Design the half of a latch clamp that gets pulled. It bolts to a flat face with four M10 socket screws, ISO 4762, spaced 35 mm along the pull and 57 mm across.

A U-bolt is dropped over it by hand and then draws it along +x. The U-bolt is 11 mm rod, its legs are 52 mm apart on centres, and its bends have a 16 mm centre-line radius. Closed, the axis of its crossbar must sit 28 mm above the mounting face, on the centre line, with the legs nearly parallel to that face. During the draw the legs rise toward the lever by up to 30°, and the bar must not jump out.

The bar should find its place even when dropped too low, and centre itself. Bearing near the bends spares the U-bolt. The pull reaches 33.3 kN. Conditions are damp and oily; 20,000 are needed each year.

The bar has to be caught from behind, so the hook's throat opens away from the pull. Hook and plate are one investment casting in 42CrMo4, tempered and zinc plated, with a slide forming the throat. Only the underside and holes are machined.

The throat has a radius of 5.75 mm for the 11 mm bar. A lip above it stops the bar from rising while the legs slope. Below it, a step 15 mm up and a 45° ramp lift a low bar into its seat.

The hook is 31 mm wide, 5 mm clear of each leg. The throat's ends curve away at a radius of 7.5 mm and touch about 25° round the bends, which centres the U-bolt and shortens its bending lever.

At 17.5 mm up, the hook is 23 mm long: 33,300 × 10.5 / 2,760 mm³ = about 130 MPa. The plate is 57 × 78 × 10 mm. Its 3 mm recesses bring the screw heads down to 17 mm, 5.5 mm below the closed legs.

CAD program (build123d, mm):

```python
"""Catch."""

from math import radians, sin, tan
from build123d import *

PLATE_W, PLATE_T, EDGE_R, ROUND_R, ROOT_R = 78, 10, 1, 1.5, 2
HOLE_SPAN, HOLE_D, RECESS_D, RECESS_DEPTH, RECESS_R = 57, 11, 18, 3, 0.5
HOLE_EDGE = 0.5  # chamfer of holes and bores; on top it clears the fillet under a screw's head
RELIEF_W, RELIEF_DEPTH = 30, 1  # runs under the plate from end to end
ROD_D = 11
LEG_SPAN = 52
BEND_R = 16  # about one rod diameter inside, as bolt steel asks
CATCH_L, CATCH_CORNER, CATCH_SPAN, BAND_W, BAND_H = 57, 6, 35, 34, 0.5
HOOK_W, HOOK_TOP, HOOK_TIP, HOOK_BACK, HOOK_SLOPE, CROWN_R = 31, 39.5, -7.5, 22.5, 6, 12  # to reach the bends
THROAT_X, THROAT_Z, THROAT_R, LIP_SLOPE, RAMP_SLOPE = 1, 28, 5.75, 10, 45
SADDLE_R, SADDLE_ANGLE = 7.5, 25  # the throat's ends curve away and bear this far round the U-bolt's bends, which centres it
SADDLE_EASE = BEND_R - ROD_D / 2 - SADDLE_R
SADDLE_Y = LEG_SPAN / 2 - BEND_R + SADDLE_EASE * sin(radians(SADDLE_ANGLE))
STEP_X, STEP_Z, TOE_X = -8.5, 15, -14.5
STANDING = (Align.CENTER, Align.CENTER, Align.MIN)


def slab(length, width, height, corner):
    with BuildPart() as part:
        with BuildSketch():
            RectangleRounded(length, width, corner)
        extrude(amount=height)
        fillet(part.edges().group_by(Axis.Z)[-1], EDGE_R)
    return part.part


def root_edges(part):
    """Where the hook stands on its plate."""
    return part.faces().filter_by(Plane.XY).filter_by_position(Axis.Z, PLATE_T, PLATE_T)[0].inner_wires().edges()


def side_edges(part):
    """The outline on both sides of a shape that is symmetric in y."""
    return part.faces().filter_by_position(Axis.Y, -0.1, 0.1).edges().filter_by(lambda e: abs(e.center().Y) > 1)


def bore(diameter, length, edge=HOLE_EDGE):
    """A hole along z, chamfered at both ends."""
    with BuildPart() as hole:
        with Locations((0, 0, -length / 2)):
            Cone(diameter / 2 + edge, diameter / 2, edge, align=STANDING)
        mirror(about=Plane.XY)
        Cylinder(diameter / 2, length)
    return hole.part


def mounting(length, span):
    """What the plate loses: four recessed holes and the relief underneath."""
    with BuildPart() as part:
        with Locations((0, 0, PLATE_T - RECESS_DEPTH)), GridLocations(span, HOLE_SPAN, 2, 2):
            Cylinder(RECESS_D / 2, RECESS_DEPTH, align=STANDING)
        fillet(part.edges().group_by(Axis.Z)[0], RECESS_R)
        with Locations((0, 0, (PLATE_T - RECESS_DEPTH) / 2)), GridLocations(span, HOLE_SPAN, 2, 2):
            add(bore(HOLE_D, PLATE_T - RECESS_DEPTH))
        Box(length, RELIEF_W, RELIEF_DEPTH, align=STANDING)
    return part.part


with BuildPart() as catch:
    with BuildSketch(Plane.XZ) as hook:
        with BuildLine():
            throat = CenterArc((THROAT_X, THROAT_Z), THROAT_R, RAMP_SLOPE - 90, 180 - RAMP_SLOPE - LIP_SLOPE)
            lip = PolarLine(throat @ 1, (throat @ 1).X - HOOK_TIP, 180 - LIP_SLOPE, length_mode=LengthMode.HORIZONTAL)
            ramp = PolarLine(throat @ 0, (throat @ 0).Y - STEP_Z, 180 + RAMP_SLOPE, length_mode=LengthMode.VERTICAL)
            crown = (HOOK_BACK - (HOOK_TOP - PLATE_T) * tan(radians(HOOK_SLOPE)), HOOK_TOP)
            Polyline(lip @ 1, (HOOK_TIP, HOOK_TOP), crown, (HOOK_BACK, PLATE_T), (TOE_X, PLATE_T), (STEP_X, STEP_Z), ramp @ 1)
        make_face()
        fillet(hook.vertices().sort_by_distance(crown)[0], CROWN_R)
        fillet(hook.vertices().filter_by_position(Axis.Y, STEP_Z - 1, STEP_Z + 1), ROOT_R)
        fillet(hook.vertices().filter_by_position(Axis.X, HOOK_TIP - 0.1, HOOK_TIP + 0.1).filter_by_position(Axis.Y, THROAT_Z, HOOK_TOP), ROUND_R)
    extrude(amount=HOOK_W / 2, both=True)
    fillet(side_edges(catch).filter_by(lambda e: e.center().Z > PLATE_T + 0.1), EDGE_R)
    with BuildPart(mode=Mode.SUBTRACT):  # saddle
        with BuildSketch(Plane.XZ.offset(SADDLE_Y)), Locations((THROAT_X, THROAT_Z)):
            Circle(THROAT_R)
        revolve(axis=Axis((THROAT_X + THROAT_R + SADDLE_R, -SADDLE_Y, 0), (0, 0, 1)), revolution_arc=90)
        mirror(about=Plane.XZ)
    add(slab(CATCH_L, PLATE_W, PLATE_T, CATCH_CORNER))
    fillet(root_edges(catch), ROOT_R)
    add(slab(CATCH_L, BAND_W, PLATE_T + BAND_H, ROUND_R))
    add(mounting(CATCH_L, CATCH_SPAN), mode=Mode.SUBTRACT)

result = catch.part
```
